Four of these join a robot vacuum cleaner's battery pack to its circuit board: the pack's flat contact face comes to rest 11.4 mm from the board, moving square to it, and two of them carry 1.3 A in use behind a 5 A fuse. They stand in a window 32 mm wide and 34 mm long, at places 9 mm to either side of its centre and 8 mm before and behind it, and must keep touching while the robot shakes over door strips. With four in each robot, 2,000,000 are needed a year.

A steady press across an 11.4 mm gap calls for a leaf spring that is also the conductor. I stamp it from 0.3 mm phosphor bronze, 6 mm wide, and nickel-plate it against corrosion.

A 5 mm foot lies flat on the board for soldering. From it the strip rises 7 mm, then leans back over the foot for 8.2 mm and ends in a rounded crest, with a short tail turned down so that no edge meets the pack. Folding it back keeps the whole contact about 10 mm long, so two fit one behind the other.

The crest stands 12.3 mm high, so the pack presses it down by 0.9 mm. Upright and arm bend together: 1,485/(8.2² × 11) = 2.0 N/mm, which gives about 1.7 N. In the upright that is 1.7 × 8.2/0.09 = 155 MPa, well within spring-temper bronze. Inside radii of 0.6 mm, twice the thickness, keep the bends from cracking.

The part in build123d (millimetres):

```python
"""Battery contact."""

import math
from build123d import *

DRAFT = 0.6
CONTACT_W = 6
CONTACT_T = 0.3
CONTACT_R = 0.6
BATTERY_CONTACT = [(5, 90), (7, 65), (8.2, 45), (1.5, 0)], CONTACT_W, CONTACT_T, CONTACT_R, 2, 1.5


def polar(r, angle, about=(0, 0)):
    return about[0] + r * math.cos(math.radians(angle)), about[1] + r * math.sin(math.radians(angle))


def sheet_of(edges):
    face = Face(Wire(edges))
    return Sketch([face if face.normal_at().Z > 0 else -face])


def disc(d, *centres):
    return Sketch([Face(Wire.make_circle(d / 2, Plane((*c, 0)))) for c in centres or [(0, 0)]])


AXES = {"Z": (Plane.XY, Vector(0, 0, 1)), "X": (Plane.YZ, Vector(1, 0, 0)), "Y": (Plane.XZ, Vector(0, 1, 0))}


def prism(sketch, start, end, axis="Z", draft=DRAFT):
    """The sketch extruded: true at start, and narrowing by the draft toward end."""
    plane, way = AXES[axis]
    solids = []
    for face in sketch.faces():
        solid = Solid.extrude(Pos(way * start) * plane.location * face, way * (end - start))
        if draft:
            flanks = [f for f in solid.faces() if abs(f.normal_at().dot(way)) < 0.5]
            solid = solid.draft(flanks, Plane(way * start, z_dir=way * (end - start)), draft)
        solids.append(solid)
    return Part(solids)


def pad(sketch, start, end, axis="Z", draft=DRAFT):
    add(prism(sketch, start, end, axis, draft).solids())


def pocket(sketch, mouth, floor, axis="Z", draft=DRAFT):
    cut(prism(sketch, mouth, floor, axis, draft))


def pierce(sketch, start, end, axis="Z"):
    pocket(sketch, start, end, axis, 0)


def cut(*shapes):
    add([s for shape in shapes for s in shape.solids()], mode=Mode.SUBTRACT)


def bent_strip(runs, thickness, radius):
    """The (x, z) section of a strip whose underside starts at the origin along +x."""
    under, over, at, way = [], [], (0, 0), 0
    for length, bend in runs:
        end = polar(length, way, at)
        under.append(Edge.make_line(at, end))
        over.append(Edge.make_line(polar(thickness, way + 90, at), polar(thickness, way + 90, end)))
        at = end
        if bend:
            sign = math.copysign(1, bend)
            radii = (radius + thickness, radius) if bend > 0 else (radius, radius + thickness)
            centre = polar(radii[0], way + 90 * sign, at)
            for edges, r in zip((under, over), radii):
                edges.append(Edge.make_three_point_arc(*[polar(r, way - 90 * sign + bend * t, centre) for t in (0, 0.5, 1)]))
            at, way = polar(radii[0], way - 90 * sign + bend, centre), way + bend
    return sheet_of([*under, Edge.make_line(at, polar(thickness, way + 90, at)), *over, Edge.make_line((0, thickness), (0, 0))])


def contact(runs, width, thickness, radius, hole_x, hole_d):
    with BuildPart() as part:
        pad(bent_strip(runs, thickness, radius), -width / 2, width / 2, "Y", 0)
        pierce(disc(hole_d, (hole_x, 0)), -1, thickness + 0.01)
    return part.part


result = contact(*BATTERY_CONTACT)
```
